A camera drone carries its 510 g battery, 46 mm wide and 128 mm long, strapped on a flat top plate, and this part lies between the two so that the pack neither slides nor chafes while a climb at 4.4 g presses it down with 22 N. Measured from the craft's centre with y toward the tail, the pack is centred at y = 43 mm; strap slots at y = -66, 7 and 62 mm have their inner edges 25 mm either side of the centreline, the first pair serving a pack set as far forward as y = -95 mm, and the lip of a cable grommet begins at y = 107.5 mm. The plate has a triangular opening on each side, from y = -86 to -44 mm and from 4 to 19 mm off the centreline, and one across the centreline from y = -121 to -84 mm, which is 6 mm wide at its rear end and widens forward to 26 mm at y = -112 mm. It is used outdoors in wet air, should weigh little, and 200 are needed a year.

The pad has to grip, stay soft in the wet and weigh little. EPDM rubber does this, and 2 mm self-adhesive sheet needs no fixings under the pack. It is cut to outline from the sheet, because 200 a year do not repay a tool.

The pad is 48 mm wide. That carries the full 46 mm of the pack and leaves 1 mm to the strap slots on each side. It runs from about y = -100 to y = 106 mm, so a pack set forward is still supported, and it stops short of the grommet's lip.

Six triangular windows, in pairs that leave an X between them, take out weight. More than 4,500 mm² still lies under the pack, so 22 N presses with only 0.005 MPa and the rubber hardly sinks. The first pair lies exactly over the plate's two triangular openings. The corners are rounded, and the front edge has a V-shaped notch that roughly follows the plate's opening on the centreline; the rubber overhangs that opening by less than 2 mm, which does no harm.

The part in CadQuery (millimetres):

```python
"""Battery pad."""

import cadquery as cq

PAD_T = 2
PAD_OUTLINE = [(0, -82, 2), (10, -101, 2), (24, -99, 7), (24, 84, 20), (17, 106, 5)]
PAD_WINDOW = [(19, -20, 2), (4, 0, 3), (19, 22, 2)]  # a triangle on each side makes one X
PAD_WINDOW_Y = (-66, -14, 38)  # only the first pair goes on through the top plate


def rounded(corners, thickness):
    """A polygonal plate of (x, y, radius) corners."""
    plate = cq.Workplane("XY").polyline([corner[:2] for corner in corners]).close().extrude(thickness)
    for x, y, radius in corners:
        if radius:
            corner_edge = cq.selectors.NearestToPointSelector((x, y, thickness / 2))
            plate = plate.edges(corner_edge).fillet(radius)
    return plate


def both_sides(half):
    return half + [(-x, y, radius) for x, y, radius in half[::-1] if x]


pad = rounded(both_sides(PAD_OUTLINE), PAD_T)
window = rounded(PAD_WINDOW, PAD_T)
for y in PAD_WINDOW_Y:
    place = (0, y, 0)
    pad = pad.cut(window.translate(place)).cut(window.mirror("YZ").translate(place))

result = pad
```
